When the tail latch of a drone's domed cover is pulled shut, it drags the cover backward as well as down. Two small blocks on the body must stop that sliding. They sit 9 degrees either side of the tail's centre line.

Measure from the middle of the body's seam plane. The body's rim is a half round of 50 mm radius about a circle of 142 mm radius. There is one 2.9 mm tapping screw for each block, square to the rim at 43 degrees up from the seam; it is 13 mm long and needs 8 mm or more of its length below the block. Above about 55 degrees the formed rim turns into a flat, and its edge varies by some tenths. The closed cover's lower edge lies at 44 mm height and 167.9 mm radius, and the dome leans inward above it.

To take the cover off, the crew lifts its tail first. Expect 50 N on each block, and rain. Eighty a year.

The block needs a face behind the cover's edge and a foot that can't turn on its single screw. The face is upright, at 168.2 mm radius, so the cover has 0.3 mm to drop in and then bears after a very short slide. It starts just below the cover's edge and ends at 50 mm height with a bevel, which guides the cover down.

The foot is curved to the rim from 34 to 52 degrees. That curved bed, 5 degrees or about 15 mm wide, keeps the block square. Past 52 degrees the underside lifts to 0.9 mm, so it doesn't rock on the uneven formed edge. The screw's head sits in a 6.2 mm recess, 3 mm above the rim, which leaves 10 mm of screw for the body.

Eighty small blocks with a doubly curved seat are no job for a mill or a mould. PA12 powder printing gives the seat directly, and the nylon doesn't scratch the cover's paint.

CAD program (FreeCAD, mm):

```python
"""Cover stop. Stands behind the cover's rim. Drawn on the tail's centre line (+y), with z = 0 on the seam; the two blocks are turned from there about z, 9 degrees to either side."""

import math
import FreeCAD as App
import Part
from FreeCAD import Vector


def sin(a):
    return math.sin(math.radians(a))


def cos(a):
    return math.cos(math.radians(a))


CLEAR = {2: 2.4, 2.5: 2.9, 3: 3.4, 4: 4.5}  # clearance holes, ISO 273
TAIL = 90
SEAM_Z = 390  # the glue line between the two halves
SAUCER_R = 192
RIM_R = 50
BELLY_R = SAUCER_R - RIM_R
LAND_Z = 42  # the gasket's land, above the seam
CLIP_BED, CLIP_RELIEF = 0.05, 0.9  # the relief clears the formed edge of the gasket's land
STOP_SCREWS, STOP_SPAN, STOP_R, STOP_H = [(TAIL - 9, 43), (TAIL + 9, 43)], 5, 168.2, 50  # take the latch's pull
GASKET_GAP = 2
COVER_Z = SEAM_Z + LAND_Z + GASKET_GAP


def on_rim(bearing, rise, out=0):
    """On the shell's rim, with z along its outward normal; the origin is the middle of the seam."""
    r, z = rim_point(rise, out)
    turn = App.Rotation(Vector(0, 0, 1), bearing)
    tilt = App.Rotation(Vector(0, 1, 0), 90 - rise)
    return App.Placement(turn.multVec(Vector(r, 0, z)), turn * tilt)


def rim_point(rise, out):
    return BELLY_R + (RIM_R + out) * cos(rise), (RIM_R + out) * sin(rise)


bed = Part.Arc(*[Vector(r, 0, z) for r, z in [rim_point(a, CLIP_BED) for a in (34, 43, 52)]])
outline = Part.makePolygon([Vector(r, 0, z) for r, z in [
    rim_point(52, CLIP_BED), rim_point(56, CLIP_RELIEF), (STOP_R, COVER_Z - SEAM_Z - 0.6), (STOP_R, STOP_H - 2), (STOP_R + 1.2, STOP_H), (STOP_R + 4, STOP_H),
    rim_point(52, 7), rim_point(36, 5), rim_point(34, CLIP_BED)]])
profile = Part.Face(Part.Wire([bed.toShape()] + outline.Edges))
profile.rotate(Vector(0, 0, 0), Vector(0, 0, 1), TAIL - STOP_SPAN / 2)
part = profile.revolve(Vector(0, 0, 0), Vector(0, 0, 1), STOP_SPAN)

screw = Part.makeCylinder(CLEAR[3] / 2, 10, Vector(0, 0, -5))
head = Part.makeCylinder(3.1, 10)
place = on_rim(TAIL, STOP_SCREWS[0][1], 3).toMatrix()
part = part.cut(screw.transformed(place)).cut(head.transformed(place))

result = part
Part.show(result)
```
